When a wearer steps into a prosthetic socket, the liner's 6.35 mm pin must find the lock without being seen. This part leads it there and holds the lock in place.

Heights are from the lock's top face, on the pin's axis:

- The lock has an M12 x 1 thread, 7 mm deep, with a 6.8 mm pin hole below it.
- The socket's floor lies on the lock. It has a 90° conical seat, opening from 12.4 mm across at +0.7 to 25 mm at +7.
- The socket's bowl slopes down at 30° to the edge of that seat, at +9. Nothing may stand above it.
- It is fitted and removed from above, from inside a deep socket.
- Sweat, and wear by a steel pin.
- 400 a year.

I turn it from 316 stainless bar, which stands up to sweat and to the pin's scraping; 303 would cut more easily, but its sulphur lets salty sweat pit it. The top is a 90° funnel, 24 mm across at the mouth, that carries on where the bowl ends. Its rim is 24.6 mm across and ends at +8.8, just under the bowl's edge, so the liner meets no step upward.

Underneath, a matching 45° flank sits in the socket's cone. Tightening draws the lock up against the floor and clamps the floor between them. The M12 thread is 4.5 mm long, with a 10.6 mm neck above it, so the thread runs out before the flank seats. It goes in with medium-strength thread locker: the socket's nylon floor creeps under the clamp, and walking would then work a dry thread loose.

A screwdriver slot would catch the pin, so the bore itself is the drive: a broached 7 mm hexagon. It passes the pin with 0.65 mm across the flats and takes a long key from above. The whole piece is 14.3 mm high.

The part in CadQuery (millimetres):

```python
"""Pin guide, mouth up. z = 0 is its foot, 5.5 below the lock's top face; LOCK_TOP, GUIDE_FOOT and GUIDE_TOP count from a level 28.5 below that face."""

import math
import cadquery as cq

LOCK_TOP = 28.5
PIN_HOLE = 6.8
GUIDE_D = 12
GUIDE_KEY = 7
GUIDE_L, GUIDE_NECK_D, GUIDE_NECK_L, GUIDE_EDGE = 6, 10.6, 1.5, 0.6
GUIDE_MOUTH, GUIDE_LAND, GUIDE_RIM, GUIDE_GAP = 24, 0.3, 2, 0.2  # a 90 degree funnel out to its edge, which lies just under the bowl
GUIDE_FOOT = LOCK_TOP + GUIDE_GAP + 0.3 - GUIDE_L
GUIDE_TOP = GUIDE_FOOT + GUIDE_L + (GUIDE_MOUTH - GUIDE_D) / 2 + GUIDE_LAND + GUIDE_RIM

bore, neck, body, mouth = PIN_HOLE / 2, GUIDE_NECK_D / 2, GUIDE_D / 2, GUIDE_MOUTH / 2
top, rim, thread = GUIDE_TOP - GUIDE_FOOT, mouth + GUIDE_LAND, GUIDE_L - GUIDE_NECK_L

key = cq.Workplane("XY").polygon(6, GUIDE_KEY / math.cos(math.pi / 6)).extrude(top)
guide = (
    cq.Workplane("XZ")
    .polyline([
        (bore, 0), (body - GUIDE_EDGE, 0), (body, GUIDE_EDGE), (body, thread), (neck, thread), (neck, GUIDE_L), (body, GUIDE_L),
        (rim, top - GUIDE_RIM), (rim, top), (mouth, top), (bore, top - mouth + bore),
    ])
    .close()
    .revolve(360, (0, 0, 0), (0, 1, 0))
    .cut(key)
)

result = guide
```
